Two 45° cones squeeze this seal endways, so that it closes the gap between a 15.88 ± 0.08 mm water pipe and the pocket round it. Taking the pocket's mouth as datum, the inner cone is 18.5 mm across at 10.3 mm inside and widens outward to the pocket's 22.3 mm floor; the pocket is 22.5 mm at its mouth. The outer cone, on a nut, is 18.5 mm across at 3.5 mm outside when hand-tight, starts further out and can go 1.5 mm further in. The seal must grip the pipe lightly before tightening, let a square-cut pipe end in, and hold drinking water at 10.3 bar and 23 °C or 3.1 bar and 82 °C; plumbers fit it by hand on site, and 200,000 are needed a year.

EPDM of 60 to 70 Shore A, in a compound approved for hot drinking water, suits the duty and yields to a hand-turned nut. It is compression moulded, with the flash kept off the sealing faces.

- **Bore:** 15.5 mm, 0.30 to 0.46 mm under the pipe, for the first light grip.
- **Outside:** 22 mm free, so it drops into the pocket. On a 15.88 mm pipe it grows to 22.3 mm and fills the pocket's floor, so further squeeze goes inward.
- **Length:** 15 mm against 13.8 mm between the cones when hand-tight, which is 1.2 mm or 8% of squeeze. The last 1.5 mm of travel brings it to 18%.
- **Ends:** 45° bevels, 1.75 mm wide, match the cones. Lead-ins open the bore to 16.7 mm, wider than the largest pipe, and a 0.9 mm flat is left between bevel and lead-in.

Both ends are the same, so it cannot be fitted the wrong way round.

The model, in FreeCAD:

```python
"""Gasket, its axis along Z and its middle at the origin, which hand-tight lies 3.4 mm inside the pocket's mouth."""

import FreeCAD as App
import Part
from FreeCAD import Vector

GASKET_BORE = 15.5  # grips the CTS pipe before the nut is tightened
GASKET_D = 22
GASKET_L = 15
BEVEL = 1.75  # 45 degrees at both ends
ENTRY_D = 16.7  # a lead-in at both ends of the bore takes the square-cut pipe
ENTRY_L = 1

profile = Part.makePolygon([
    Vector(GASKET_BORE / 2, 0, -GASKET_L / 2 + ENTRY_L),
    Vector(ENTRY_D / 2, 0, -GASKET_L / 2),
    Vector(GASKET_D / 2 - BEVEL, 0, -GASKET_L / 2),
    Vector(GASKET_D / 2, 0, -GASKET_L / 2 + BEVEL),
    Vector(GASKET_D / 2, 0, GASKET_L / 2 - BEVEL),
    Vector(GASKET_D / 2 - BEVEL, 0, GASKET_L / 2),
    Vector(ENTRY_D / 2, 0, GASKET_L / 2),
    Vector(GASKET_BORE / 2, 0, GASKET_L / 2 - ENTRY_L),
    Vector(GASKET_BORE / 2, 0, -GASKET_L / 2 + ENTRY_L),
])
gasket = Part.Face(profile).revolve(Vector(0, 0, 0), Vector(0, 0, 1), 360)

result = gasket
Part.show(result)
```
